- One hand turns this part a quarter turn to pull a gasketed door shut.
- Datum: the pivot axis and the front face of its base on the door.
- Base: a 6.1 bore through a 1.8 wall, with a recess 3.2 deep behind. The recess holds a spring washer at 0.7 and a 12 x 1 washer with a 4.3 bore.
- On the base's face stands a collar, 12.6 outside, 6.9 inside and 4 high, with a quarter open. It must stop the part when it hangs down.
- The fixed hook spans 21 to 36 from the axis. Its floor is 6 below the axis. Its inner face is 4.5 out from the base at home and 2.4 further out at the mouth, above.
- The door may stand 3 off when latching starts.
- Pull in the hook: up to 100 N. Turning torque: up to 1.6 N m, with 40 N of hand force.
- Needed: 2,000 a year.

The torque sets the length: the hand pushes at the neck, 40 mm from the axis, where 1.6 N m takes 40 N, just what is allowed. The handle narrows from 20 to 9 mm, and its underside stands 20 mm above the base at the neck, so fingers fit behind it.

On the far side a tongue, 12 wide and 4.5 thick, reaches 33 mm and lies 12 mm deep in the hook. Even if the 100 N acts at its end, 17 mm past the hub, the stress is 42 MPa. A lead-in of 0.8 mm on its leading edge adds to the hook's 2.4, so it enters on a door 3.2 mm off.

The part is die-cast zinc, hollow from below with 2.3 mm side walls, so no thick lump shrinks or wastes metal. Inside, a post carries the 5.9 mm journal. A 2.6 mm web ties the post to the nose and strikes the collar as the stop. The journal ends in a 4.1 mm tenon, which is staked over the washer and holds the lever for good.

The model, in FreeCAD:

```python
"""Latch lever."""

import math

import FreeCAD as App
import Part
from FreeCAD import Vector

CAST_R = 0.5
BASE_WALL = 1.8
LEVER_H, LEVER_NOSE, LEVER_HEEL, LEVER_SHOULDER, LEVER_NECK, LEVER_TIP = 26, 9, -9, -12, -40, -53
LEVER_W, NECK_W, GRIP_T, LEVER_WALL, LEVER_DRAFT = 22, 11.5, 4.5, 2.3, 3
GRIP_FALL, TIP_FALL = 1.5, 7
HUB_R, TONGUE_L, TONGUE_W, TONGUE_T = 16, 33, 12, 4.5
TONGUE_RAMP, TONGUE_LEAD = 2, 0.8  # it finds the hook on a door that stands 3.2 off, before the gasket loads it
JOURNAL_D = 5.9
WAVE_GAP = 0.7
JOURNAL_L = BASE_WALL + WAVE_GAP
TENON_D = 4.1
STAKE_D = 6
STAKE_H = 1
WASHER_T = 1
WEB_T = 2.6
UP = Vector(0, 0, 1)


def span(x0, x1, y0, y1):
    """A rectangle between its limits."""
    return [Vector(x0, y0, 0), Vector(x1, y0, 0), Vector(x1, y1, 0), Vector(x0, y1, 0)]


def outline(points, radii):
    """A closed wire through the points, each corner rounded to its radius."""
    corners = []
    for i, (p, r) in enumerate(zip(points, radii)):
        u = (points[i - 1] - p).normalize()
        v = (points[(i + 1) % len(points)] - p).normalize()
        half = u.getAngle(v) / 2
        middle = (u + v).normalize()
        t = r / math.tan(half)
        corners.append((p + u * t, p + middle * (r / math.sin(half) - r), p + v * t))
    edges = []
    for i, (start, middle, end) in enumerate(corners):
        if radii[i]:
            edges.append(Part.Arc(start, middle, end).toShape())
        edges.append(Part.LineSegment(end, corners[(i + 1) % len(corners)][0]).toShape())
    return Part.Wire(edges)


def tapered(points, height, taper, r=0):
    """A prism on a counter-clockwise polygon in XY, its walls leaning inwards by the taper."""
    inset = height * math.tan(math.radians(taper))
    top = []
    for i, p in enumerate(points):
        a = (p - points[i - 1]).normalize()
        b = (points[(i + 1) % len(points)] - p).normalize()
        normals = Vector(-a.y - b.y, a.x + b.x, 0)
        top.append(p + normals * (inset / (1 + a.dot(b))) + UP * height)
    r_top = r - inset if r else 0
    return Part.makeLoft([outline(points, [r] * len(points)), outline(top, [r_top] * len(top))], True, True)


def lever_underside():
    """All that lies under the lever: its surface is also the parting of the die."""
    grip, far = LEVER_H - GRIP_T, 100
    points = [Vector(x, -far, z) for x, z in (
        (-far, -far), (far, -far), (far, 0), (LEVER_HEEL, 0), (LEVER_SHOULDER - 8, grip), (LEVER_NECK - 4, grip - GRIP_FALL),
        (LEVER_TIP - 1, grip - TIP_FALL), (-far, grip - TIP_FALL))]
    radii = [6 if LEVER_TIP < v.x < LEVER_SHOULDER else 0 for v in points]
    return Part.Face(outline(points, radii)).extrude(Vector(0, 2 * far, 0))


def lever_pocket():
    half, x0, x1 = LEVER_W / 2 - LEVER_WALL, LEVER_SHOULDER - 12, LEVER_NOSE - LEVER_WALL
    narrow = half - (LEVER_W - NECK_W) / 2 * (x0 - LEVER_SHOULDER) / (LEVER_NECK - LEVER_SHOULDER)
    points = [Vector(x, y, 0) for x, y in (
        (x0, -narrow), (LEVER_SHOULDER, -half), (x1, -half), (x1, half), (LEVER_SHOULDER, half), (x0, narrow))]
    p = tapered(points, LEVER_H - 3, LEVER_DRAFT, 2)
    return p.makeFillet(CAST_R, [e for e in p.Edges if e.CenterOfMass.z > LEVER_H - 3 - 0.01])


def hub_and_tongue():
    """The hub with the tongue, the inner corners between them rounded by the draft."""
    inset = TONGUE_T * math.tan(math.radians(LEVER_DRAFT))
    root = math.sqrt(HUB_R ** 2 - (TONGUE_W / 2) ** 2)  # where the tongue leaves the hub
    angle = math.degrees(math.asin(TONGUE_W / 2 / HUB_R))
    low, high = Vector(root, -TONGUE_W / 2, 0), Vector(root, TONGUE_W / 2, 0)
    core = Part.Face(Part.makePolygon([Vector(), low, high, Vector()])).extrude(UP * TONGUE_T)
    for corner in (low, high):
        core = core.cut(Part.makeCone(0, inset, TONGUE_T, corner, UP))
    sector = Part.makeCone(HUB_R, HUB_R - inset, TONGUE_T, Vector(), UP, 90 - angle)
    hub = core.fuse([sector.rotated(Vector(), UP, angle), sector.rotated(Vector(), UP, -90)])
    width = LEVER_W / 2 - 0.5
    hub = hub.common(tapered(span(LEVER_NOSE - 4, HUB_R + 1, -width, width), TONGUE_T, LEVER_DRAFT))
    tongue = tapered(span(LEVER_NOSE - 4, TONGUE_L, -TONGUE_W / 2, TONGUE_W / 2), TONGUE_T, LEVER_DRAFT, 3)
    tongue = tongue.common(Part.makeBox(TONGUE_L, 2 * TONGUE_W, 2 * TONGUE_T, Vector(root, -TONGUE_W, -1)))
    return hub.fuse(tongue).removeSplitter()


staked = True

half, neck = LEVER_W / 2, NECK_W / 2
side = [(LEVER_NOSE, half), (LEVER_SHOULDER, half), (LEVER_NECK, neck), (LEVER_TIP, neck)]
points = [Vector(x, y, 0) for x, y in side] + [Vector(x, -y, 0) for x, y in side[::-1]]
p = tapered(points, LEVER_H + 1, LEVER_DRAFT)
corners = [e for e in p.Edges if e.BoundBox.ZLength > 1]
p = p.makeFillet(25, [e for e in corners if LEVER_TIP + 2 < e.CenterOfMass.x < LEVER_NOSE - 2])
corners = [e for e in p.Edges if e.BoundBox.ZLength > 1]
p = p.makeFillet(2, [e for e in corners if not LEVER_TIP + 2 < e.CenterOfMass.x < LEVER_NOSE - 2])

crown = [Vector(x, -LEVER_W, z) for x, z in (
    (LEVER_TIP - 1, 0), (TONGUE_L, 0), (TONGUE_L, LEVER_H), (LEVER_SHOULDER, LEVER_H), (LEVER_NECK - 5, LEVER_H - GRIP_FALL),
    (LEVER_TIP - 1, LEVER_H - TIP_FALL + 1))]
radii = [8 if LEVER_TIP < v.x < 0 else 0 for v in crown]
p = p.common(Part.Face(outline(crown, radii)).extrude(Vector(0, 2 * LEVER_W, 0))).removeSplitter()
tops = [f for f in p.Faces if f.CenterOfMass.z > LEVER_H - TIP_FALL + 1]
rim = [e for f in tops for e in f.Edges
       if abs(e.CenterOfMass.y) > 1 or not LEVER_TIP + 2 < e.CenterOfMass.x < LEVER_NOSE - 2]
p = p.makeFillet(1, rim)
p = p.cut(lever_underside())

# hub and tongue
p = p.fuse(hub_and_tongue()).removeSplitter()

# lead-in of the tongue
lead = [Vector(HUB_R + 1, y, z) for y, z in (
    (-TONGUE_W / 2, TONGUE_T - TONGUE_LEAD), (TONGUE_RAMP - TONGUE_W / 2, TONGUE_T), (-TONGUE_W / 2, TONGUE_T))]
p = p.cut(Part.Face(Part.makePolygon(lead + lead[:1])).extrude(Vector(TONGUE_L, 0, 0)))
p = p.cut(lever_pocket())

# post and web that carry the journal
post_h = LEVER_H - 2
post = Part.makeCone(JOURNAL_D / 2, JOURNAL_D / 2 + post_h * math.tan(math.radians(0.7)), post_h)
web = tapered(span(0, LEVER_NOSE - 2, -WEB_T / 2, WEB_T / 2), post_h, -0.7)
journal = Part.makeCylinder(JOURNAL_D / 2, JOURNAL_L, Vector(0, 0, -JOURNAL_L))
tenon = Part.makeCylinder(TENON_D / 2, WASHER_T, Vector(0, 0, -JOURNAL_L - WASHER_T))
d = STAKE_D if staked else TENON_D
stake_h = STAKE_H * (STAKE_D / d) ** 2
stake = Part.makeCylinder(d / 2, stake_h, Vector(0, 0, -JOURNAL_L - WASHER_T - stake_h))
p = p.fuse([post, web, journal, tenon, stake]).removeSplitter()

result = p
Part.show(result)
```
